The left arm of a toy robot, 100,000 a year, is fixed, points forward and holds a card costume of 20 g, up to 2 mm thick. Take x outward from the robot's middle, and y (backward) and z (up) from the centre of the shoulder's opening. The opening is 13.3 long in y and 7.3 high, in a wall from x = 35.5 to 37.7. Behind the wall goes a separate flange, 3.6 thick, on two 2.2 × 9.5 screws at y = ±3.8. A separate plate, from x = 37.8 to 39.4, closes the arm's inner side, with 6.5 mm screws at (y, z) = (-24, -7.6) and (-16.5, -7.1). Its palm has its outer face at x = 36.8, from y = -39.5 to -28.7. The arm may be pulled with 90 N or twisted, and falls with the toy from 0.9 m.

A twist at the hand is the hard case for a fixed arm, and a round root held by friction would give way. The neck is therefore oblong, 13 × 7, and fits the opening with 0.15 of play a side. It ends at x = 35.25, just inside the wall, where the flange is screwed on. A 90 N pull at the shoulder is 45 N a screw, each 5.9 mm in the plastic; at the hand it pries too, and wants a test.

The arm is one ABS moulding with walls of 1.8, open toward the robot so that the core can leave. Two bosses inside take the plate's screws, and a rib backs the root of the palm.

The fingers' inner faces lie at x = 39. That leaves 2.2 to the palm, so 2 mm card slides in. Finger edges are rounded by 1.2. The seam and vents on the cuff are sunk 0.3 and are for looks only.

The model, in build123d:

```python
"""Left arm. x and y are as in the brief; z is counted from the floor, and the centre of the shoulder's opening lies at z = 68.3."""

import math
from functools import cache
from build123d import *

BACK = (0, 1, 0)
RIGHT = (1, 0, 0)
DRAFT, RIB_DRAFT = 1.0, 0.8
SHORT = 6.5
PILOT = 1.8
BOSS = 4.4
GROOVE_W, GROOVE_DEPTH = 0.8, 0.3
DIMPLE_R, DIMPLE_DEPTH = 2, 0.5  # a round dent beside them
SHOULDER_Z = 68.3
ARM_X, ARM_WIDEST_X, ARM_WALL, ARM_PLATE_T = 37.8, 39.5, 1.8, 1.6
FOREARM = [(-37.6, 56.5, 65, 42), (-36.6, 53.2, 68.3, 44.9), (-33.7, 51.2, 70.1, 46.5), (-29.8, 50.5, 70.8, 46.9), (-27.3, 49.4, 71.9, 48.3), (-24, 49, 72.2, 48.7), (-19, 50, 71.7, 48.6),
           (-13, 53, 70, 48), (-7, 55.3, 68.8, 47.4), (-1, 56, 68.6, 47.3), (3.5, 56.5, 68, 46.8), (6.8, 57.6, 66.6, 45.2), (8.6, 59.3, 64.6, 42.8), (9.2, 60.8, 63, 41)]
SHOULDER_CAP_R, SHOULDER_CAP_X = 9.1, 45.1
GAUNTLET_BOSS = (-20, 60.8, 7.2, 50.6)  # y, z, radius, crest x
SHOULDER_DIMPLE, SHOULDER_LINE = (0, 71.3), [(0, 71.3), (0, 75.6)]  # y and z, on the cap
CUFF_LINE, CUFF_VENTS, CUFF_VENT = [(-11.4, 55.4), (-11.4, 68)], (-8.6, -6.8, -5), (59.4, 64.6)  # a seam across the forearm; y and ends of three slots behind it
HAND_X, HAND_Y, HAND_Z = 39, -29.6, (52.5, 68.6)  # the open side of the fist
FINGERS = [(66.9, 4.2, 0), (62.3, 4.6, 44.6), (57.8, 4.2, 44), (53.9, 3.4, 43)]  # z, width, outer x of the knuckle; the thumb has none
FINGER_TIP_X, FINGER_TIP_Y, KNUCKLE_Y = 41.7, -40.2, -39
PALM_Y = (-39.5, -26.5)
PALM_Z = (50.6, 70.2)
ARM_SCREWS = [(-24, 60.7), (-16.5, 61.2)]
ARM_NECK, ARM_NECK_X, ARM_NECK_SCREW_Y = (13, 7), 35.25, 3.8  # the oblong neck that keys an arm into its shoulder: section, inner end, screws
PALM_ROOT, PALM_RIB = 2.2, 1.3


def slab(x=(-90, 90), y=(-90, 90), z=(-20, 160)):
    return Solid.make_box(x[1] - x[0], y[1] - y[0], z[1] - z[0], Plane((x[0], y[0], z[0])))


def post(at, along, d, length, draft=0.0):
    """A round post that is d across at its start and grows by its draft."""
    plane = Plane(at, z_dir=along)
    if not draft:
        return Solid.make_cylinder(d / 2, length, plane)
    return Solid.make_cone(d / 2, d / 2 + length * math.tan(math.radians(draft)), length, plane)


def pilot(at, along, depth):
    """The hole in which a screw cuts its thread."""
    return post(at, along, PILOT, depth, -RIB_DRAFT)


def blade(at, along, wide, size, length, draft=RIB_DRAFT):
    """A rib whose section is size at its start (the first size lies along wide) and grows by its draft."""
    plane, grow = Plane(at, x_dir=wide, z_dir=along), 2 * length * math.tan(math.radians(draft))
    return Solid.make_loft([Wire.make_rect(*size, plane), Wire.make_rect(size[0] + grow, size[1] + grow, plane.offset(length))], ruled=True)


def lines(*points):
    return [Edge.make_line(a, b) for a, b in zip(points, points[1:])]


def turned(profile, axis=Axis.Z):
    """A body of revolution from the edges of its half section."""
    return Solid.revolve(Face(Wire(profile)), 360, axis)


def smooth(rows):
    """The rows with one more in each gap, on curves that pass through them and never overshoot."""
    gaps = [max(abs(v - u) for u, v in zip(a, b)) for a, b in zip(rows, rows[1:])]
    rates = [[(v - u) / h for u, v in zip(a, b)] for a, b, h in zip(rows, rows[1:], gaps)]
    inner = [[math.copysign(min(abs(p * k + q * h) / (h + k), 3 * abs(p), 3 * abs(q)), p) if p * q > 0 else 0 for p, q in zip(a, b)] for a, b, h, k in zip(rates, rates[1:], gaps, gaps[1:])]
    slopes, out = [rates[0], *inner, rates[-1]], [tuple(rows[0])]
    for k, h in enumerate(gaps):
        out += [tuple((a + b) / 2 + h * (p - q) / 8 for a, b, p, q in zip(rows[k], rows[k + 1], slopes[k], slopes[k + 1])), tuple(rows[k + 1])]
    return out


def oval_point(angle, u0, middle, u1, v0, v1, fullness, lean=0.0):
    """A point of a section from u0 to u1 and v0 to v1, which parts at v = 0 and leans in from there. fullness: a number, or one for each side of u and v."""
    c, s = math.cos(math.radians(angle)), round(math.sin(math.radians(angle)), 12)
    n = fullness(c > 0, s > 0) if callable(fullness) else fullness
    size = (abs(c) ** n + abs(s) ** n) ** (-1 / n)
    v = size * abs(s) * (v1 if s > 0 else v0)
    half = abs((u1 if c > 0 else u0) - middle)
    return middle + size * c * (half - min(lean * abs(v), half / 4)), v


def oval(*section):
    return [oval_point(k * 360 / 32, *section) for k in range(32)]


def closed(ring, start=0):
    return Wire([Edge.make_spline(ring[start:] + ring[:start], periodic=True, parameters=list(range(len(ring) + 1)))])


@cache
def forearm(depth=0.0):
    """At depth 0 the forearm's skin, else the room in it, which opens toward the torso."""
    middle, rows = ARM_WIDEST_X, FOREARM
    if depth:
        (y0, *first), (y1, *last) = rows[1], rows[-3]
        middle, rows = ARM_X - 0.8, [(y, low + depth, high - depth, out - depth) for y, low, high, out in [(y0 + 0.6 * depth, *first), *rows[2:-3], (y1 - 0.2 * depth, *last)]]
    rings = [[Vector(middle + x, y, z) for z, x in oval(low, (low + high) / 2, high, -5, out - middle, 2.2)] for y, low, high, out in smooth(rows)]
    return Solid.make_loft([closed(ring, 24) for ring in rings])


def shoulder_cap(depth=0.0):
    r, top, z = SHOULDER_CAP_R - depth, SHOULDER_CAP_X - depth, SHOULDER_Z
    foot = (34, 0, z + r + (0.15 if depth else -0.3))
    dome = Edge.make_spline([(ARM_WIDEST_X, 0, z + r - 0.1), (top - 2.4, 0, z + r - 1.3), (top - 0.7, 0, z + 0.58 * r), (top, 0, z + 0.5)], [(1, 0, -0.08), (0.03, 0, -1)])
    return turned([*lines((34, 0, z), foot, dome @ 0), dome, *lines(dome @ 1, (top, 0, z), (34, 0, z))], Axis((0, 0, z), (1, 0, 0)))


def gauntlet_boss(depth=0.0):
    y, z, radius, crest = GAUNTLET_BOSS
    r, top, foot = radius - depth, crest - depth, crest - 4.5 - 2 * depth
    arc = Edge.make_spline([(foot, y, z + r), (top - 1.6, y, z + 0.76 * r), (top, y, z + 0.3)], [(1, 0, -0.2), (0.02, 0, -1)])
    return turned([arc, *lines(arc @ 1, (top, y, z), (foot, y, z), arc @ 0)], Axis((0, y, z), RIGHT))


@cache
def arm_room(depth):
    return forearm(depth) + shoulder_cap(depth)


def panel_lines(at, *paths, rings=()):
    """Lines and rings as seen from the side, in y and z from at."""
    with BuildSketch() as pattern:
        for radius in sorted(rings, reverse=True):
            Circle(radius + GROOVE_W / 2)
            Circle(radius - GROOVE_W / 2, mode=Mode.SUBTRACT)
        for a, b in ((Vector(a), Vector(b)) for path in paths for a, b in zip(path, path[1:])):
            SlotCenterPoint((a + b) / 2, b, GROOVE_W)
    return Pos(*at) * pattern.sketch


def engraved(body, pattern, x):
    """The body with a pattern sunk into its side; x lies inside it."""
    cutters = [Solid.extrude(Plane.YZ.offset(x) * face, (15, 0, 0)) - body.translate((-GROOVE_DEPTH, 0, 0)) for face in pattern.faces()]
    return body.cut(*cutters)


def dimple(body, y, z):
    """The ball that dents a body's side there."""
    point, normal = body.find_intersection_points(Axis((80, y, z), (-1, 0, 0)))[0]
    return Solid.make_sphere(DIMPLE_R, Plane(point + normal * (DIMPLE_R - DIMPLE_DEPTH), x_dir=normal, z_dir=normal.cross(Vector(BACK))))


cuff = engraved(forearm(), panel_lines((0, 0), CUFF_LINE, *([(y, z) for z in CUFF_VENT] for y in CUFF_VENTS)), ARM_WIDEST_X)
cap = engraved(shoulder_cap(), panel_lines((0, 0), SHOULDER_LINE), ARM_WIDEST_X) - dimple(shoulder_cap(), *SHOULDER_DIMPLE)
with BuildPart() as arm:
    add([cuff, cap, gauntlet_boss()])
    for z, wide, knuckle in FINGERS:
        for reach, top in [(FINGER_TIP_Y, FINGER_TIP_X), (KNUCKLE_Y, knuckle)][:1 + bool(knuckle)]:
            with BuildPart(mode=Mode.PRIVATE) as finger:
                with BuildSketch(Plane.YZ.offset(HAND_X - 0.5)):
                    with Locations((reach + 3.5, z)):
                        SlotOverall(7, wide - 0.2 * (top == knuckle))
                extrude(amount=top - HAND_X + 0.5, taper=1.5)
                fillet(finger.faces().sort_by(Axis.X)[-1].edges(), 1.2)
            add(finger.part)
    add([slab(x=(0, ARM_X)), slab((0, HAND_X), (-60, HAND_Y), HAND_Z), slab((0, HAND_X), (-60, FOREARM[2][0]))], mode=Mode.SUBTRACT)
    add([arm_room(ARM_WALL), gauntlet_boss(ARM_WALL)], mode=Mode.SUBTRACT)
    for y, z in ARM_SCREWS:
        at = (ARM_X + ARM_PLATE_T, y, z)
        add((post(at, RIGHT, BOSS, 10, DRAFT) & (forearm(ARM_WALL / 2) + gauntlet_boss(1))) - pilot(at, RIGHT, SHORT + 1))
    add(blade((ARM_X + ARM_PLATE_T, PALM_Y[1] - PALM_ROOT + 0.5, sum(PALM_Z) / 2), RIGHT, BACK, (PALM_RIB, 26), 12) & forearm(ARM_WALL / 2))  # backs the root of the palm
    neck = Vector(ARM_NECK_X, 0, SHOULDER_Z)
    add(blade(neck, RIGHT, BACK, ARM_NECK, 12) & arm_room(ARM_WALL / 2))
    add([blade(neck, RIGHT, BACK, (2.2, 3.6), 8, -RIB_DRAFT), *(pilot(neck + Vector(0, y, 0), RIGHT, SHORT + 1) for y in (-ARM_NECK_SCREW_Y, ARM_NECK_SCREW_Y))], mode=Mode.SUBTRACT)

result = arm.part
```
